At the waist of a wheeled robot a removable torso bolts onto a mast, and this part closes the mast's top and receives it. From the body's axis (x sideways, y backward), two 25 mm square mast tubes end under it at x = ±59.5; the torso brings two more such tubes, vented from below, at x = ±64, M6 threads at (±40, ±44), four screw heads 7.6 mm wide and 2.2 high that stick down at (±30, ±70), a 57 mm fan opening at (0, 22), the heads of the fan's four screws, 8 mm wide and 3.3 high, at (±25, −3) and (±25, 47), and a 56 x 22 cable slot at (0, −31). The skirt is lowered over it, and its upper rim leaves an oval of 207 x 173 mm. A guest leaning on the robot's tray puts about 60 N m of forward tilt through the joint; 150 are made a year.

Both tubes and all the bolts meet in one plane, so a flat plate welded to the mast is enough: 4 mm S235, laser-cut and powder-coated with the mast. Its oval outline, about 205 x 171 mm, fills the waist and leaves roughly 1 mm for the skirt to pass.

One 62 x 98 mm window clears the fan, its screw heads and the cable slot and still leaves nearly 16 mm to the tubes. The four screw heads at (±30, ±70) drop into 10 mm holes, which lead the torso to its place before the M6 screws go in. Two further 10 mm holes vent the tubes.

In a forward tilt the torso's tubes press through the plate on the front faces of the mast's tubes, and the two rear bolts, 56.5 mm behind those faces, pull with 60,000 / (2 × 56.5) = 531 N each. They sit 31.5 mm behind the tubes' rear faces, so the plate bends with 16.7 N m at each tube. The pull spreads at about 45 degrees, but the window cuts it off 9 mm to one side of the bolt, so some 40 mm of the 4 mm plate carries it: 16,700 / (40 × 4² / 6) = 157 MPa, two thirds of the steel's yield of 235 MPa.

The model, in FreeCAD:

```python
"""Waist plate."""

import math
import FreeCAD as App
import Part
from FreeCAD import Vector

SKIRT = [(22, 285, 263, 3.1), (90, 282, 259, 3.1), (160, 276, 251, 3.0), (215, 268, 242, 3.0), (358, 240, 215, 2.8),
         (513, 207, 182, 2.6), (668, 170, 148, 2.5), (822, 127, 109, 2.4), (879, 108, 91, 2.4)]
SKIRT_WALL = 4
DRAFT = 1.5
WAIST_Z = 880
PLATE_T = 4
WAIST_BOLTS = [(x, y) for x in (-40, 40) for y in (-44, 44)]
BELT_SCREWS = [(x, y) for y in (-70, 70) for x in (-30, 30)]
WAIST_WINDOW = ((0, 5), 62, 98, 5)
SPINE_X = 64
CLEAR = {3: 3.4, 4: 4.5, 5: 5.5, 6: 6.6, 8: 9}


def point(z, t):
    """The point of the skirt's front at z and the angle t, on the straight run of its last two rows (z, half width, depth, fullness)."""
    low, high = SKIRT[-2:]
    f = (z - low[0]) / (high[0] - low[0])
    a, b, n = [u + (v - u) * f for u, v in zip(low[1:], high[1:])]
    r = (abs(math.cos(t)) ** n + abs(math.sin(t)) ** n) ** (-1 / n)
    rise = b * r * math.sin(t)
    return Vector(-r * math.cos(t) * (a - math.tan(math.radians(DRAFT)) * rise), -rise, z)


def normal(z, t):
    along = point(z + 0.5, t) - point(z - 0.5, t)
    across = point(z, t + 0.01) - point(z, t - 0.01)
    return across.cross(along).normalize()


def contour(z, lift, count=24):
    """Points of the front's level line at z, on the surface that lies lift off the skin."""
    points = []
    for k in range(count + 1):
        t = math.pi * k / count
        p, n = point(z, t), normal(z, t)
        reach = lift / (1 - n.z ** 2)
        y = p.y + n.y * reach if 0 < k < count else 0
        points.append(Vector(p.x + n.x * reach, y, 0))
    return points


def arcs(points):
    """Arcs through each three points in turn."""
    return [Part.Arc(*points[k:k + 3]).toShape() for k in range(0, len(points) - 2, 2)]


def skirt_section(z, lift):
    """The skirt's level section at z, lift off its face."""
    front = contour(z, lift)
    back = [Vector(p.x, -p.y, 0) for p in front]
    return Part.Face(Part.Wire(arcs(front + back[-2::-1])))


def circles(points, d):
    """Cutters for round holes through the plate."""
    return [Part.makeCylinder(d / 2, PLATE_T + 2, Vector(x, y, -1)) for x, y in points]


def window(at, w, h, r):
    """Cutter for a window with round corners."""
    box = Part.makeBox(w, h, PLATE_T + 2, Vector(at[0] - w / 2, at[1] - h / 2, -1))
    return box.makeFillet(r, [e for e in box.Edges if e.BoundBox.ZLength > PLATE_T])


# a plate that fills the skirt's waist, with vents for the tubes
plate = skirt_section(WAIST_Z, -SKIRT_WALL - 0.8).extrude(Vector(0, 0, PLATE_T))
cutters = circles(WAIST_BOLTS, CLEAR[6])
cutters += circles(BELT_SCREWS, 10)  # the belt screws' heads drop into it and lead the torso to its place
cutters += circles([(-SPINE_X, 0), (SPINE_X, 0)], 10)
cutters.append(window(*WAIST_WINDOW))

result = plate.cut(cutters)
Part.show(result)
```
